- Carries the coil of a torsion spring inside a sheet-steel housing.
- The housing has two walls of 3 mm, with inner faces 38 mm apart and a 17 mm hole in each, in line.
- The rear wall is there first and must hold the part upright while the spring is wound; the front wall is lowered over it last.
- The coil's bore is 24.2 mm when slack and shrinks to about 23.3 mm when wound.
- Side load from the spring: under 250 N.
- Rain reaches it.
- Yearly need: 3,000.

The two ends have different jobs, so they get different fits. The rear end is 17.05 mm and is pressed into its hole, which keeps the pin standing during assembly. The front end is 16.8 mm, so the second wall slips over it. Both have 0.5 mm chamfers to find their holes.

Between the walls the pin swells to 22 mm. That supports the coil, yet still leaves more than 1 mm when the spring is wound and its bore shrinks. The thick part is 37.6 mm long, 0.4 mm less than the space, so it cannot hold the housing open. Its shoulders also stop the pin from moving out through either wall.

With 250 N on a section this thick strength decides nothing, so I use free-cutting steel 11SMnPb30, turned from bar, tumbled and zinc plated. The ends stand 1 mm proud of the walls and carry centre marks.

The model, in FreeCAD:

```python
"""Spring pin."""

import FreeCAD as App
import Part
from FreeCAD import Vector

PLAY, LOOSE, EDGE = 0.2, 0.4, 0.5  # play at turned and punched faces; at laser-cut faces and in stacks; chamfers
PRESS = 0.05
FACE = 22
WALL = 3
INSIDE = FACE - WALL
SPRING_PIN_D, SPRING_PIN_PROUD, MARK_D = 17, 1, 4
MANDREL_D = 22

end = FACE + SPRING_PIN_PROUD
loose_r = (SPRING_PIN_D - PLAY) / 2
press_r = (SPRING_PIN_D + PRESS) / 2
points = [
    (0, end - MARK_D / 2), (MARK_D / 2, end),  # centre marks
    (loose_r - EDGE, end), (loose_r, end - EDGE),
    (loose_r, INSIDE - LOOSE), (MANDREL_D / 2, INSIDE - LOOSE),
    (MANDREL_D / 2, -INSIDE), (press_r, -INSIDE),
    (press_r, -end + EDGE), (press_r - EDGE, -end),
    (MARK_D / 2, -end), (0, -end + MARK_D / 2),
]
profile = Part.makePolygon([Vector(r, 0, z) for r, z in points + points[:1]])
pin = Part.Face(profile).revolve(Vector(0, 0, 0), Vector(0, 0, 1), 360)

result = pin
Part.show(result)
```
